The arm carries a belt tensioner's pulley and swings 42 degrees clockwise, seen from the engine. Datum: pivot axis z, engine side up, seal ring on the arm at z = 0, radius 36.1 to 38.4.

- Pivot: two bushes, 28 across and 10 long, with 35 x 1.5 flanges outward at z = -5 and 21.5. The shaft's 35 mm head stands in front, from z = -9.
- Pulley: bearing bore 17 at (60, 0), rear face z = -19.5, 12 wide; M10 x 30 bolt from the front. Belt load 570 N at z = -25.5.
- Spring: radius 22.5 to 28.5; its end pushes 1,550 N at (25.5, 5), z = -1.4.
- Damper shoe: 42 wide at -90 degrees, floor z = -6.
- Base: skirt of radius 35.9 down to z = -5; stop lug at 114 to 138 degrees, radius 39.2 to 44.5, above z = 0.5. In assembly the arm passes the free stop 3 mm low.
- 19 mm spanner; 5 mm lock pin at radius 42, -60 degrees.
- 200,000 a year.

So many seats and lugs on one piece, at this volume, mean pressure die casting, in A380 aluminium. Pivot bore, spigot and thread are then cut in one holding, so that both axes are parallel and the belt runs true.

The tube round the bushes has a wall of 3.6 to 4.2 mm. A well in the front takes the front bush's flange and part of the shaft's head. The recess for the skirt keeps 0.4 mm from it and forms a labyrinth.

The bearing sits on a 16.98 mm spigot against a collar that touches only its inner ring. The thread starts behind the collar, so the bolt stretches and not the spigot; about 15 mm of thread hold it in the soft metal.

The free stop is only 3.2 mm high. Set 3 mm low, it passes under the base's lug by 0.3 mm. The hexagon stands 32 mm off the pivot, clear of the shaft's head. Ribs stiffen the pulley end, and blind cores thin the neck.

The model, in CadQuery:

```python
"""Arm."""

import cadquery as cq
from math import acos, asin, atan2, cos, degrees, hypot, radians, sin, tan

REACH = 60  # pivot to pulley centre
TRAVEL = 42  # from the free stop to the lift stop, clockwise from the engine side
DRAFT = 1.5
SKIRT_DRAFT = 6
WAIST_Z = 8
SEAM = 0.4
DRUM_R = 33.5
CEILING_Z = 28
LOCK_R, LOCK_ANGLE, LOCK_HOLE = 42, -60, 6.5  # the fitter's hardened 5 mm pin through arm and base holds the arm lifted
STOP_ANGLES = (114, 138)
STOP_INNER = 39.2
STOP_OUTER = 44.5
ARM_R, TIP_R, FLANK_ANGLE, ARM_DRAFT = 38.8, 26.7, 10, 4
ARM_EDGE, ARM_PARTING = 2, 1.7  # the parting line follows the back, so far under it
FRONT_Z = -10
SLOPE_X, SLOPE = 33, 10  # the back falls toward the tip from here
BACK_REACH = (REACH - SLOPE_X) / cos(radians(SLOPE))  # the pulley's axis, measured along that slope
LUG_R = 7.2
POCKET_RIM, POCKET_DEPTH = 7.5, 2.8
EJECTOR_PADS = [(45, 11.5, 1.3), (73.5, 10.5, -4.5)]  # x, y to each side, top
EJECTOR_R = 4.7
BOSS_Z, BOSS_R = -2.5, 8
FLOOR_Z, RECESS_R = -6, 36.3  # spring recess, 0.4 clear of the base's skirt
TUBE_R, TUBE_TOP, BOSS_STEP_R = 18.2, 21.5, 21.3  # pivot tube, and the step at its foot
THRUST_R, THRUST_Z = 18, -5  # well in the front that takes the shaft's head out of the belt's plane
FREE_SPAN, FREE_TOP = 28, 3.2  # free stop: low, so that it passes under the base's lug while the spring is wound
LIFT_SPAN, LIFT_TOP = 20, 4.8  # lift stop
DRIVE_R, DRIVE_SPAN, DRIVE_TOP = 29.8, 134, 2.5  # two lugs with parallel faces drive the shoe
DRIVE_PLAY, DRIVE_LEAD = 0.15, 2.5
NECK_CORES = [(40, 7, 1.8), (40.6, 29, 2.4), (41.3, 42, 3)]  # radius, angle, size
HEX_AT, HEX_AF, HEX_HEIGHT, HEX_CORE = (32, STOP_ANGLES[0] - FREE_SPAN / 2), 19, 11, 9  # for a 19 mm socket or spanner
BUSH_BORE = 25
BUSH_OD = 28
BUSH_T = 1.5
WIRE = 6
COILS = 4
PITCH = 6.5
LEG = 5
ARM_SEATS = (10, 190)
COIL_Z = CEILING_Z - 0.4 - WIRE / 2 - COILS * PITCH  # centre of the wire at the arm's end, at angle 0
SHOE_ANGLE = -90
SHOE_WIDTH = 42
SHOE_R = 31.5
RING_R = 38.4
PULLEY_Z = -25.5
BEARING_WIDTH = 12
BEARING_Z = PULLEY_Z - BEARING_WIDTH / 2
COLLAR_D, COLLAR_Z = 23.4, BEARING_Z + BEARING_WIDTH  # the arm bears on the inner ring only
SPIGOT_D, SPIGOT_END = 16.98, BEARING_Z + 0.5  # ends inside the ring, so that the bolt clamps it
SPIGOT_BORE, THREAD_Z = 10.5, COLLAR_Z + 1  # the thread starts behind the collar: the bolt stretches, not the spigot
BOLT_D = 10
BACK = cq.Plane(
    origin=(SLOPE_X, 0, 0),
    xDir=(cos(radians(SLOPE)), 0, -sin(radians(SLOPE))),
    normal=(sin(radians(SLOPE)), 0, cos(radians(SLOPE))),
)


def polar(r, angle):
    return r * cos(radians(angle)), r * sin(radians(angle))


def lean(height, angle=DRAFT):
    return height * tan(radians(angle))


def on_back(body):
    """The body, moved from the XY plane to the arm's sloping back."""
    return body.newObject([body.val().moved(BACK.location)])


def turned(points, at=(0, 0)):
    """Solid of revolution about an upright axis, from (radius, height) or (radius, height, corner radius)."""
    outline = [p[:2] for p in points]
    section = cq.Sketch().polygon([*outline, outline[0]])
    for r, z, corner in (p for p in points if len(p) == 3):
        section = section.reset().vertices(cq.selectors.NearestToPointSelector((r, z, 0))).fillet(corner)
    return (
        cq.Workplane("YZ")
        .placeSketch(section.reset())
        .revolve(360, (0, 0, 0), (0, 1, 0))
        .translate((at[0], at[1], 0))
    )


def pin(at, radius, mouth, floor, draft=3.5):
    """A blind cored hole."""
    return turned([(0, mouth), (radius, mouth), (radius - lean(abs(floor - mouth), draft), floor, 0.8), (0, floor)], at)


def cored_hole(radius, bottom, waist, top, at=(0, 0)):
    """A through hole left by two tapered pins that meet at its waist."""
    return turned([(0, bottom), (radius + lean(waist - bottom, 2), bottom), (radius, waist), (radius + lean(top - waist, 2), top), (0, top)], at)


def drafted(sketch, z, height, draft=DRAFT):
    """The sketch at level z, drawn up with draft."""
    return cq.Workplane("XY", origin=(0, 0, z)).placeSketch(sketch).extrude(height, taper=draft)


def drawn(outline, height, draft=DRAFT):
    """An outline, given as a function of its inset, drawn up or down from z = 0 with draft."""
    end = outline(lean(abs(height), draft)).moved(cq.Location((0, 0, height)))
    return cq.Workplane("XY").placeSketch(outline(0), end).loft(ruled=True)


def blend(body, feature, radius):
    """Join the feature to the body and fillet the edges where the two meet."""
    old = cq.Compound.makeCompound(body.edges().vals() + feature.edges().vals())

    def is_new(edge):
        return cq.Vertex.makeVertex(*edge.positionAt(0.5).toTuple()).distance(old) > 1e-4

    return body.union(feature).edges().filter(is_new).fillet(radius)


def rounded(points, radius):
    return cq.Sketch().polygon([*points, points[0]]).vertices().fillet(radius).reset()


def oblong(x0, x1, y0, y1, radius=0.8):
    return rounded([(x0, y0), (x1, y0), (x1, y1), (x0, y1)], radius)


def wire_z(turn):
    """Height of the spring wire's centre, so many degrees from the arm's end."""
    return COIL_Z + PITCH * turn / 360


def arm_outline(inset=0):
    """The plate: a round tip and two flanks that open toward the pivot."""
    tip_x, tip_y = polar(TIP_R - inset, 90 - FLANK_ANGLE)
    x, y = polar(REACH, FLANK_ANGLE)
    wire = (
        cq.Workplane("XY")
        .moveTo(REACH + tip_x, -tip_y)
        .threePointArc((REACH + TIP_R - inset, 0), (REACH + tip_x, tip_y))
        .lineTo(REACH + tip_x - x, tip_y + y)
        .lineTo(REACH + tip_x - x, -tip_y - y)
        .close()
    )
    return cq.Sketch().face(wire.val())


def slab_outline(inset):
    """The arm's cover, plate and lug."""
    return (
        arm_outline(inset)
        .circle(ARM_R - inset)
        .push([polar(LOCK_R, LOCK_ANGLE)])
        .circle(LUG_R - inset)
        .reset()
        .clean()
        .vertices(cq.selectors.BoxSelector((0, -60, -1), (REACH, 0, 1)))
        .fillet(3 + inset)
        .reset()
        .vertices(cq.selectors.BoxSelector((0, 0, -1), (SLOPE_X, 60, 1)))
        .fillet(15 + inset)
        .reset()
    )


def arm_slab(inset, drop):
    """The arm's cover, plate and lug, from its front up to `drop` under its back."""
    side = (
        cq.Workplane("XZ", origin=(0, 60, 0))
        .polyline([(-50, FRONT_Z), (40, FRONT_Z), (100, FRONT_Z - 3), (100, -12.9), *back_line(drop)])
        .close()
        .extrude(120)
        .edges(cq.selectors.NearestToPointSelector((SLOPE_X, 0, -drop)))
        .fillet(40)
    )
    return drawn(lambda more: slab_outline(inset + more), -14, ARM_DRAFT).intersect(side)


def back_line(drop):
    """The arm's back from the side, from beyond its tip to beyond its cover."""
    end = REACH + TIP_R + 1
    return [(end, -lean(end - SLOPE_X, SLOPE) - drop), (SLOPE_X, -drop), (-50, -drop)]


def make_arm_plate():
    return (
        arm_slab(SEAM, 0)
        .faces()
        .filter(lambda f: f.normalAt().z > 0.9)
        .edges("not |Y")
        .fillet(ARM_EDGE)
        .union(arm_slab(0, ARM_PARTING))
    )


def arm_studs():
    """The bolt boss and the four ejector pads that stand in the pocket."""
    studs = [turned([(0, -11), (BOSS_R + 2, -11), (BOSS_R, BOSS_Z, 2.5), (0, BOSS_Z)], (REACH, 0))]
    for x, y, top in EJECTOR_PADS:
        foot = max(top - 9, -11)
        section = [(0, foot), (EJECTOR_R + lean(top - foot, 5), foot), (EJECTOR_R, top, 0.9), (2.9, top), (2.8, top - 0.25), (0, top - 0.25)]
        studs += [turned(section, (x, side * y)) for side in (-1, 1)]
    return studs


def pocket_outline(inset):
    return (
        arm_outline(POCKET_RIM + inset)
        .circle(ARM_R + 2.5 + inset, mode="s")
        .clean()
        .vertices("<X")
        .fillet(4 - inset)
        .reset()
    )


def arm_pocket():
    pocket = on_back(drawn(pocket_outline, -POCKET_DEPTH - 0.3, 25).translate((-SLOPE_X + 0.6, 0, 0.3)))
    for stud in arm_studs():
        pocket = pocket.cut(stud)
    return pocket.faces(cq.selectors.DirectionMinMaxSelector(BACK.zDir, False)).edges().fillet(1.2)


def lug_outline(inset):
    face = SHOE_WIDTH / 2 + DRIVE_PLAY + inset
    inner, outer = DRIVE_R + inset, DRUM_R - 0.6 - inset
    inner_start, outer_start = (-degrees(acos(face / r)) for r in (inner, outer))
    inner_end, outer_end = (SHOE_ANGLE + DRIVE_SPAN / 2 - degrees(asin(inset / r)) for r in (inner, outer))
    wire = (
        cq.Workplane("XY")
        .moveTo(*polar(outer, outer_start))
        .threePointArc(polar(outer, (outer_start + outer_end) / 2), polar(outer, outer_end))
        .lineTo(*polar(inner, inner_end))
        .threePointArc(polar(inner, (inner_start + inner_end) / 2), polar(inner, inner_start))
        .close()
    )
    return cq.Sketch().face(wire.val()).vertices().fillet(0.6 - inset).reset()


def drive_lug():
    """One of the two lugs that take the shoe along."""
    x, z = SHOE_WIDTH / 2 + DRIVE_PLAY + 0.2, DRIVE_TOP - DRIVE_LEAD
    lead = (
        cq.Workplane("XZ", origin=(0, 60, 0))
        .polyline([(x - 5, z - 5), (x + 10, z + 10), (x - 5, z + 10)])
        .close()
        .extrude(120)
    )
    return drawn(lug_outline, DRIVE_TOP - FLOOR_Z).translate((0, 0, FLOOR_Z)).cut(lead)


def make_arm_body():
    """The arm without the holes that are bored and tapped."""
    arm = make_arm_plate()
    arm = arm.union(turned([(0, -3), (RING_R - 0.1, -3), (RING_R - 0.25, 0), (0, 0)]))
    # dish, collar and spigot for the 6203 bearing
    arm = arm.union(on_back(turned([(0, -2), (TIP_R - 3, -2), (TIP_R - 7, -POCKET_DEPTH - 3.2, 3), (0, -POCKET_DEPTH - 3.2)], (BACK_REACH, 0))))
    arm = arm.union(turned([(0, SPIGOT_END), (SPIGOT_D / 2, SPIGOT_END), (SPIGOT_D / 2, COLLAR_Z), (COLLAR_D / 2, COLLAR_Z),
                            (COLLAR_D / 2 + 0.2, FRONT_Z - 3.5, 2), (COLLAR_D / 2 + 3.5, FRONT_Z + 0.5), (0, FRONT_Z + 0.5)], (REACH, 0)))
    for stud in arm_studs():
        arm = arm.union(stud)
    arm = arm.cut(arm_pocket())
    # spring recess with the stepped pivot tube, the abutment, two seat ribs and the shoe's drive lugs
    arm = arm.cut(turned([(0, FLOOR_Z), (RECESS_R - lean(-FLOOR_Z, SKIRT_DRAFT), FLOOR_Z, 0.8), (RECESS_R, 0), (0, 0)]))
    step, lead = THRUST_Z + 3.5, BUSH_OD / 2 + BUSH_T
    arm = arm.union(turned([(0, FLOOR_Z - 1), (BOSS_STEP_R + 2, FLOOR_Z - 1), (BOSS_STEP_R + 2, FLOOR_Z), (BOSS_STEP_R + 0.2, FLOOR_Z, 0.8), (BOSS_STEP_R, step, 1.5), (TUBE_R, step, 1),
                            (TUBE_R - lean(TUBE_TOP - step), TUBE_TOP, 0.5), (lead, TUBE_TOP), (lead - 3, TUBE_TOP - 3), (0, TUBE_TOP - 3)]))
    abutment = drafted(oblong(BUSH_BORE / 2, SHOE_R - 1.5, LEG - 0.12, LEG + 6.5, 1.2), FLOOR_Z - 1, COIL_Z + WIRE / 2 + 0.7 - FLOOR_Z)
    arm = blend(arm, abutment, 0.6)
    for turn in ARM_SEATS:
        seat = (
            drafted(oblong(BOSS_STEP_R + 2.2, DRIVE_R - 1, -1.8, 1.8), FLOOR_Z - 1, wire_z(turn - 3) - WIRE / 2 - FLOOR_Z + 1, 3)
            .faces(">Z")
            .edges()
            .fillet(0.5)
            .rotate((0, 0, 0), (0, 0, 1), -turn)
        )
        arm = blend(arm, seat, 0.6)
    lug = drive_lug()
    arm = arm.union(lug).union(lug.mirror("YZ"))
    # well for the shaft's head
    arm = arm.cut(turned([(0, FRONT_Z), (THRUST_R + lean(THRUST_Z - FRONT_Z, 3), FRONT_Z), (THRUST_R, THRUST_Z, 0.4), (0, THRUST_Z)]))
    # a rib from the bolt boss to each pad
    foot, top = -POCKET_DEPTH - 0.5, -0.7
    crest = 2 - lean(top - foot, 15)
    for x, y, _ in EJECTOR_PADS:
        for side in (-1, 1):
            section = (
                cq.Sketch()
                .polygon([(-2, foot), (2, foot), (crest, top), (-crest, top), (-2, foot)])
                .vertices(">Y")
                .fillet(1)
                .reset()
            )
            rib = (
                cq.Workplane("YZ", origin=(3, 0, 0))
                .placeSketch(section)
                .extrude(hypot(x - REACH, y) - 3)
                .rotate((0, 0, 0), (0, 0, 1), degrees(atan2(side * y, x - REACH)))
                .translate((BACK_REACH + 0.4, 0, 0))
            )
            arm = blend(arm, on_back(rib), 0.6)
    # stop posts and the spanner hexagon
    gap = degrees(lean(WAIST_Z + ARM_PARTING) / STOP_OUTER)
    for start, span, top in ((STOP_ANGLES[0] - FREE_SPAN + gap, FREE_SPAN, FREE_TOP), (STOP_ANGLES[1] + TRAVEL - gap, LIFT_SPAN, LIFT_TOP)):
        ring = turned([(ARM_R - 1.8, FRONT_Z), (STOP_OUTER - lean(-ARM_PARTING - FRONT_Z), FRONT_Z), (STOP_OUTER, -ARM_PARTING),
                       (STOP_OUTER - lean(top + ARM_PARTING), top), (STOP_INNER + lean(top), top), (STOP_INNER, 0), (ARM_R - 1.8, 0)])
        wedge = (
            cq.Workplane("XY", origin=(0, 0, -ARM_PARTING))
            .polyline([(0, 0), polar(60, start), polar(60, start + span)])
            .close()
            .extrude(10, taper=DRAFT)
            .mirror("XY", (0, 0, -ARM_PARTING), union=True)
        )
        arm = arm.union(ring.intersect(wedge))
    corners = [polar(HEX_AF / 2 / cos(radians(30)), a) for a in range(30, 360, 60)]
    hex_x, hex_y = polar(*HEX_AT)
    hexagon = (
        cq.Workplane(cq.Plane(origin=(hex_x, hex_y, FRONT_Z + 1), xDir=(hex_x, hex_y, 0), normal=(0, 0, -1)))
        .placeSketch(rounded(corners, 1))
        .extrude(HEX_HEIGHT + 1, taper=0.7)
        .faces("<Z")
        .edges()
        .fillet(0.8)
    )
    arm = blend(arm, hexagon, 0.8)
    arm = arm.cut(pin((hex_x, hex_y), HEX_CORE / 2, FRONT_Z - HEX_HEIGHT, FRONT_Z + 1))
    # the neck and the tall pads are cored from the front
    for side in (-1, 1):
        arm = arm.cut(pin((EJECTOR_PADS[0][0], side * EJECTOR_PADS[0][1]), 2.5, FRONT_Z - 0.5, FRONT_Z + 7))
        for r, angle, size in NECK_CORES:
            arm = arm.cut(pin(polar(r, side * angle), size, FRONT_Z - 0.5, FRONT_Z + 6))
    return arm.cut(cored_hole(LOCK_HOLE / 2, FRONT_Z, -ARM_PARTING, 0, polar(LOCK_R, LOCK_ANGLE)))


arm = make_arm_body()
arm = arm.cut(turned([(0, THRUST_Z), (BUSH_OD / 2 + BUSH_T, THRUST_Z), (BUSH_OD / 2, THRUST_Z + BUSH_T), (BUSH_OD / 2, TUBE_TOP + 1), (0, TUBE_TOP + 1)]))
arm = arm.cut(cq.Workplane("XY", origin=(REACH, 0, -50)).circle(BOLT_D / 2).extrude(100))
arm = arm.cut(turned([(0, SPIGOT_END), (SPIGOT_BORE / 2, SPIGOT_END), (SPIGOT_BORE / 2, THREAD_Z), (0, THREAD_Z + lean(SPIGOT_BORE / 2, 31))], (REACH, 0)))

result = arm
```
